Design the underside of a drone's right outer wing panel. From root to tip it is 790 mm long. Measure aft from the root's leading edge and outboard from the root.

The leading edge runs from 0 to 33 mm aft and the trailing edge from 220 to 166. The section is a four-digit aerofoil, 13.5% thick, with 2% camber. The upper skin meets this one on the chord line.

An aileron sits between 280 and 675 mm outboard, hinged 146 mm aft, and swings 20 degrees each way. Its round nose has a radius of about 7.5 mm inboard and 4.2 mm outboard. The rear spar's back face is about 138 mm aft. A flat servo cover, 46 mm fore and aft by 54 mm, lies parallel to the chord, centred 97 mm aft and 453 mm outboard. It is flush with the surface at its rear edge and about 2.3 mm inside it at its front edge.

Ribs and spars support the skin. It works in sun and rain and must be light. Yearly need: 100.

A shallow tapered shell with one open side is a natural vacuum forming, and the openings can be routed afterwards. I take ASA for the sun. At 0.9 mm the skin weighs about 0.12 kg; ribs and spars give it its stiffness.

The aileron's bay is cut from 278 to 677 mm, 2 mm past the aileron's space at each end. Its front edge lies 141.5 mm aft, 4.5 mm ahead of the hinge. There the skin reaches past the spar and covers the gap in front of the aileron.

Inboard, the aileron's nose reaches 7.5 mm ahead of the hinge and so turns under this lip. I therefore thin the lip from the inside to about 0.6 mm at its edge, which leaves the outer surface as it was.

The servo's opening is 47 by 55 mm with 4 mm corners, half a millimetre clear of the cover all round.

CAD program (FreeCAD, mm):

```python
"""Right lower wing skin."""

import math
import FreeCAD as App
import Part
from FreeCAD import Vector

SKIN = 0.9
BUTT = 0.18
CHORD = 220


class Panel:
    def __init__(self, span, lead, trail, thick, camber, flap, hinge, bay, sense):
        self.span = span
        self.lead = lead
        self.trail = trail
        self.thick = thick
        self.camber = camber
        self.flap = flap
        self.hinge = hinge
        self.bay = bay
        self.sense = sense


WING = Panel(790, (0, 33), (CHORD, 166), 0.135, 0.02, (280, 675), (146, 2), (423, 483), 1)
COVE = 4.5
LINK = 58
SERVO_DROP = 1.6
ARM_INSET = 11
SERVO_AXIS = 9
COVER_L = 46
COVER_W = 54


def steps(a, b, n):
    return [a + (b - a) * k / n for k in range(n + 1)]


def through(points):
    curve = Part.BSplineCurve()
    curve.interpolate(Points=points, Parameters=[float(k) for k in range(len(points))])
    return curve.toShape()


def edges_at(panel, y):
    share = y / panel.span
    return [a + (b - a) * share for a, b in (panel.lead, panel.trail)]


def foil_point(panel, y, u, side, grow=0):
    """A point of the four-digit NACA section at share u of the chord, on the upper (1) or lower (-1) side, grow outside the skin."""
    lead, trail = edges_at(panel, y)
    chord = trail - lead - 2 * SKIN

    def inside(u):
        half = 5 * (panel.thick - 2 * SKIN / chord) * (0.2969 * math.sqrt(u) - 0.126 * u - 0.3516 * u ** 2 + 0.2843 * u ** 3 - 0.1036 * u ** 4)
        mean = panel.camber * (1 - ((u - 0.4) / (0.4 if u < 0.4 else 0.6)) ** 2)
        return Vector(lead + SKIN + chord * u, y, chord * (mean + side * half))

    along = (inside(u + 1e-4) - inside(u - 1e-4)).normalize() if u else Vector(0, 0, side)
    return inside(u) + Vector(-along.z, 0, along.x) * (side * (SKIN + grow))


def foil_side(panel, y, side, grow=0):
    return [foil_point(panel, y, (k / 14) ** 2, side, grow) for k in range(15)]


def height(panel, x, y, side, grow=0):
    lead, trail = edges_at(panel, y)
    return foil_point(panel, y, (x - lead - SKIN) / (trail - lead - 2 * SKIN), side, grow).z


def skin_section(panel, y, side):
    outer, inner = foil_side(panel, y, side), foil_side(panel, y, side, -SKIN)
    tail = Vector(edges_at(panel, y)[1], y, 0)
    return Part.Wire([through(outer), Part.makeLine(outer[-1], tail), Part.makeLine(tail, inner[-1]), through(inner[::-1]), Part.makeLine(inner[0], outer[0])])


def servo_place(panel):
    """The servo's output axis, in the plane of its arm."""
    return Vector(panel.hinge[0] - LINK, panel.bay[1] - ARM_INSET, panel.hinge[1] - SERVO_DROP)


def bay_middle(panel):
    axis = servo_place(panel)
    return Vector(axis.x + panel.sense * SERVO_AXIS, sum(panel.bay) / 2, axis.z)


def skin_cutouts(panel):
    """What is routed out of a skin, seen from above: x, y, length, width, corner radius."""
    start, end = panel.flap[0] - 2, panel.flap[1] + 2
    middle = bay_middle(panel)
    return [(panel.hinge[0] - COVE + 50, (start + end) / 2, 100, end - start, 2),
            (middle.x, middle.y, COVER_L + 1, COVER_W + 1, 4)]


def rounded_block(x, y, length, width, r):
    block = Part.makeBox(length, width, 50, Vector(x - length / 2, y - width / 2, -25))
    upright = [e for e in block.Edges if abs(e.Vertexes[0].Z - e.Vertexes[-1].Z) > 49]
    return block.makeFillet(r, upright)


panel = WING
side = -1

ends = (0, panel.span - BUTT / 2)
shell = Part.makeLoft([skin_section(panel, y, side) for y in ends], True, True)
shell = shell.common(Part.makeBox(CHORD + 20, panel.span + 20, 50, Vector(-10, -10, -BUTT / 2 - 50)))
for cutout in skin_cutouts(panel):
    shell = shell.cut(rounded_block(*cutout))

# the lip is eased on the inside for the control surface's nose
lip = panel.hinge[0] - COVE
sections = []
for y in steps(panel.flap[0] - 1, panel.flap[1] + 1, 2):
    corners = [Vector(x, y, height(panel, x, y, side, -deep)) for x, deep in ((lip - 1.2, SKIN + 0.1), (lip + 0.3, SKIN - 0.35), (lip + 0.3, SKIN + 0.5))]
    sections.append(Part.makePolygon(corners + corners[:1]))
shell = shell.cut(Part.makeLoft(sections, True, False))

result = shell
Part.show(result)
```
